Design the output gear and shaft for a robot's side brush. Heights are above the floor, and the shaft points down.

A 10-tooth pinion of module 0.5, with a profile shift of +0.35, drives it at a centre distance of 20.5. The pinion's teeth span z 19.3 to 23.5, and the reduction here is 7.2:1. Acetal bearings of 6.25 bore lie at z 14.6 to 19.4 and z 22.7 to 28.5.

The brush's hub pushes on from below, up to z 12.2. Its socket is 4.6 across with flats 3.3 apart and ends at z 7, where a well in its floor, 2 across and 0.6 deep on the axis, leaves room for a gate mark on the shaft's end. A sprung barb, 2.2 wide, reaches to 1.8 from the axis at z 10.5. The owner must be able to fit the hub either way round and pull it off by hand.

Torque is 0.015 N m, with peaks of 0.05, at 160 rpm. Humidity varies. Build rate: 200,000 a year.

Gear, journals and brush shaft are one piece, so nothing can slip between them. PA6 runs well in acetal bearings and is tough enough for a shaft that gets knocked. It swells in room air, so the teeth are cut back for backlash when dry.

The ratio gives 72 teeth. The face is 3 mm, inside the pinion's 4.2. A recess leaves a 1.5 web with three ribs, close to the 1.6 rim under the teeth, so the moulding cools evenly. The journals are 6.05 across, and a 3 mm bore from the top keeps their walls near 1.5.

The shaft is 4.5 across with flats 3.2 apart. A notch on each round side takes the barb either way round, and its sloped faces let the hub pull off. At the notches 3.5 x 3.2 mm remains, which sees about 7 MPa at 0.05 N m.

The mould feeds the piece through the shaft's end, on the axis, to keep the teeth round. What is left of the gate lies in the well in the hub's socket, so it must stay under 2 across and no more than 0.5 high for the hub to go fully home.

The model, in CadQuery:

```python
"""Brush gear."""

import math
import cadquery as cq

THIN = 1.5
RIB = 1.2
LEAST_DRAFT = 0.6
LEAD = 0.3
SKIRT = 14
MODULE, SHIFT, BACKLASH = 0.5, 0.35, 0.1
BRUSH_TEETH = 72
FACE = 3
BRUSH_SHAFT_D, BRUSH_SHAFT_AF, BRUSH_SHAFT_END = 4.5, 3.2, 7
BRUSH_LID = 28.5
BRUSH_LEVEL = 19.5
BRUSH_JOURNAL = 6
CATCH_Z = 10.5
CATCH_R = 1.75


def level(z):
    return cq.Workplane("XY", origin=(0, 0, z))


def polar(r, angle):
    return r * math.cos(math.radians(angle)), r * math.sin(math.radians(angle))


def lean(root, tip):
    """How far a wall leans in by the draft between two levels."""
    return abs(tip - root) * math.tan(math.radians(LEAST_DRAFT))


def post(d, root, tip):
    """A round post with draft, d across at its root."""
    return (
        cq.Workplane("YZ")
        .polyline([(0, root), (d / 2, root), (d / 2 - lean(root, tip), tip), (0, tip)])
        .close()
        .revolve(360, (0, 0), (0, 1))
    )


def gear_outline(plane, teeth):
    """Involute teeth of 20 degrees. The wheel is shifted in and has a tooth on the x axis."""
    pressure, pitch = math.radians(20), MODULE * teeth / 2
    base, root = pitch * math.cos(pressure), pitch - MODULE * (SHIFT + 1.25)
    tip = pitch + MODULE * (1 - SHIFT)
    involute = lambda a: math.tan(a) - a
    thick = MODULE * (math.pi / 2 - 2 * SHIFT * math.tan(pressure)) - BACKLASH / 2
    half = lambda r: math.degrees(thick / (2 * pitch) + involute(pressure) - involute(math.acos(base / r)))
    outline = plane
    for k in range(teeth):
        at = lambda r, side: polar(r, k * 360 / teeth + side * half(r))
        start = at(root, -1)
        outline = outline.lineTo(*start) if k else outline.moveTo(*start)
        outline = (
            outline.threePointArc(at((root + tip) / 2, -1), at(tip, -1))
            .lineTo(*at(tip, 1))
            .threePointArc(at((root + tip) / 2, 1), at(root, 1))
        )
    return outline.close()


def flatted_shaft(d, across, root, tip):
    """A round shaft with two flats, all with draft."""
    wide, narrow = across / 2, across / 2 - lean(root, tip)
    flats = (
        cq.Workplane("YZ")
        .polyline([(-wide, root), (wide, root), (narrow, tip), (-narrow, tip)])
        .close()
        .extrude((d + 1) / 2, both=True)
    )
    return post(d, root, tip).intersect(flats)


def shaft_notches():
    """A notch across each round side of the brush's shaft, so that the hub clicks on either way round"""
    notch = [(CATCH_R + 0.8, CATCH_Z - 0.95), (CATCH_R, CATCH_Z - 0.15), (CATCH_R, CATCH_Z + 0.5), (CATCH_R + 0.8, CATCH_Z + 1.3)]
    return [
        cq.Workplane("XZ").polyline([(way * x, z) for x, z in notch]).close().extrude(BRUSH_SHAFT_D / 2, both=True)
        for way in (1, -1)
    ]


shoulder = SKIRT - THIN
top = BRUSH_LEVEL + FACE

ribs = level(top).polarArray(10, 0, 360, 3).rect(13, RIB).extrude(-1.5)
pockets = level(top).circle(15.6).circle(4.5).extrude(-1.5).cut(ribs)

shaft = (
    flatted_shaft(BRUSH_SHAFT_D, BRUSH_SHAFT_AF, shoulder, BRUSH_SHAFT_END)
    .faces("<Z")
    .edges()
    .chamfer(LEAD)
)

gear = (
    gear_outline(level(BRUSH_LEVEL), BRUSH_TEETH)
    .extrude(FACE)
    .cut(pockets)
    .union(post(BRUSH_JOURNAL + 0.05, top, BRUSH_LID - 0.2))
    .union(post(BRUSH_JOURNAL + 0.05, BRUSH_LEVEL, shoulder))
    .union(shaft)
    .cut(post(3, BRUSH_LID, shoulder + THIN))
)
for notch in shaft_notches():
    gear = gear.cut(notch)

result = gear
```
